Design the upright side member that carries a wheel axle at the end of a roll transporter's frame; 240 are needed a year. Measure from the floor under the axle, with "inward" toward the vehicle's middle. The member starts at a bulkhead 213 mm inward and stands on a floor plate whose top is 68 high and which ends 108 inward. Between 213 and 150 inward a swinging arm passes overhead at 175. A 3 mm end wall stands just outward of that, and lets the member through up to 160 high. A cross deck butts against the member's side: underside 165 high, upturned edges 105 each way from the axle and 215 high. The rocking axle bridge moves below it, up to 156 high and 66 each way. A nose plate, top 68 high, begins 85 outward. The housing's inside is 231 high. In the worst case one member takes 5.3 kN upward at the axle.

All the neighbours lie in or against one upright plane, so the member is a single flat plate: S355, 8 mm, laser cut and welded in.

The critical place is the slot under the swinging arm. The plate may be only 160 mm high there, which leaves 92 above the floor plate and 15 below the arm. The moment at the bulkhead is 5.3 kN x 213 mm = 1,130 N m. On 8 x 92²/6 = 11,300 mm³ that is 100 MPa, before the floor plate helps.

Beyond the slot the plate rises to 225, which leaves 10 mm above the deck's edges for a weld and 6 under the housing. It arches over the axle bridge with its underside at 165 and its legs 70 each way, so the bridge's highest point keeps 9 mm and its sides 4.

The outer leg comes down to a toe that overlaps the nose plate by 37 mm. Between slot and arch the plate stays whole. With a rounded window of 44 x 70 mm there, the lower 30 of the 50 mm of the deck's inward edge would meet the hole and could not be welded. The window would also leave only two posts, 17 and 16 mm wide, to bring the load down from the arch to the slot; taken as one section they would see 112 MPa, and each would bend besides. The whole width of 77 mm sees 81 MPa, less than the slot.

CAD program (CadQuery, mm):

```python
"""Horn. Runs under the slot and arches over the axle bridge to the nose.

Drawn lying flat: x counts outward from the vehicle's middle, with the axle at 683, and y is the height above the floor, the vehicle's z.
"""

import cadquery as cq

SLOT_IN, SLOT_OUT = 470, 533
BASE_Z, BASE_T = 62, 6
FLOOR_Z = BASE_Z + BASE_T
FILLER_TOP = 160
BASE_X = 575
END_WALL_T = 3
WALL_X = SLOT_OUT + END_WALL_T
HORN_T = 8
HORN_TOP = 225
HORN_ARCH = 70
HORN_TOE = 805
AXLE_DECK_Z = 165
AXLE_DECK_HALF = 105
AXLE_X = 683


def plate(thickness, *corners):
    """A flat plate from its corners; a third number rounds that corner."""
    body = cq.Workplane("XY").polyline([corner[:2] for corner in corners]).close().extrude(thickness)
    for x, y, *radius in corners:
        if radius:
            body = body.edges(cq.selectors.NearestToPointSelector((x, y, thickness / 2))).fillet(radius[0])
    return body


back, front, end = AXLE_X - HORN_ARCH, AXLE_X + HORN_ARCH, AXLE_X + AXLE_DECK_HALF
horn = plate(
    HORN_T,
    (SLOT_IN, FLOOR_Z), (BASE_X, FLOOR_Z), (back, FLOOR_Z + 30, 10), (back, AXLE_DECK_Z, 8), (front, AXLE_DECK_Z, 8), (front, FLOOR_Z),
    (HORN_TOE, FLOOR_Z), (HORN_TOE, FLOOR_Z + 15, 5), (end + 2, FLOOR_Z + 35, 10), (end + 2, HORN_TOP, 8), (WALL_X, HORN_TOP), (WALL_X, FILLER_TOP), (SLOT_IN, FILLER_TOP),
)

result = horn
```
